- Keeps water out where a power cable leaves its gland nut: IP67, -40 to 125 °C.
- Datum: inner face of the nut's end lip.
- Nut: bore 14.6 across at the datum, widening to 14.9 at 7.75 from it; the lip's hole is 12.8.
- At the far end of that bore stand the tips of a cable clamp.
- Cable: smooth round jacket, anywhere from 11 to 12.5 across.
- The seal stays in the nut while the nut is handled loose and threaded on the cable.
- 100,000 a year.

A jacket range of 1.5 mm is wide for a gap of under 2 mm, so the shape has to give as well as the material. I use silicone, compression moulded, for the temperature range.

The seal is 5 long and has two solid rings. Each is a lip inside, 10.4 across, backed by a rib outside, 15.3 across. The ribs are larger than the bore and hold the seal in the nut.

A ring is 2.45 thick. On an 11 mm cable it is squeezed about 24 %. On a 12.5 mm cable it is about 55 %, and the rubber needs somewhere to go. The space between the rings takes some, and the bore is 2.75 longer than the seal. In all, the rubber fills about 87 % of the room. Long-term set on the thickest cable is to be tested. The mould parts between the rings, so no flash lies on lips or ribs.

The part in CadQuery (millimetres):

```python
"""Cable seal."""

import cadquery as cq

seal_d, seal_bore, seal_l, seal_lip_d = 14.4, 12.8, 5, 10.4
seal_rib_d, seal_lips, seal_lip_w = 15.3, (1.2, 3.8), 1.9

# two solid rings, each a lip on the cable's jacket backed by a rib in the nut; the room between them takes the rubber that a thick cable moves
inside, outside = (
    [
        p
        for z in seal_lips
        for p in (
            (wall, z - seal_lip_w / 2),
            (crest, z - 0.25),
            (crest, z + 0.25),
            (wall, z + seal_lip_w / 2),
        )
    ]
    for wall, crest in ((seal_bore / 2, seal_lip_d / 2), (seal_d / 2, seal_rib_d / 2))
)

outline = [
    (seal_bore / 2, 0),
    (seal_d / 2, 0),
    *outside,
    (seal_d / 2, seal_l),
    (seal_bore / 2, seal_l),
    *inside[::-1],
]

# the crests of the lips and ribs are rounded
section = cq.Sketch().polygon([*outline, outline[0]]).vertices("<X or >X").fillet(0.2)

result = cq.Workplane("XZ").placeSketch(section).revolve(360, (0, 0, 0), (0, 1, 0))
```
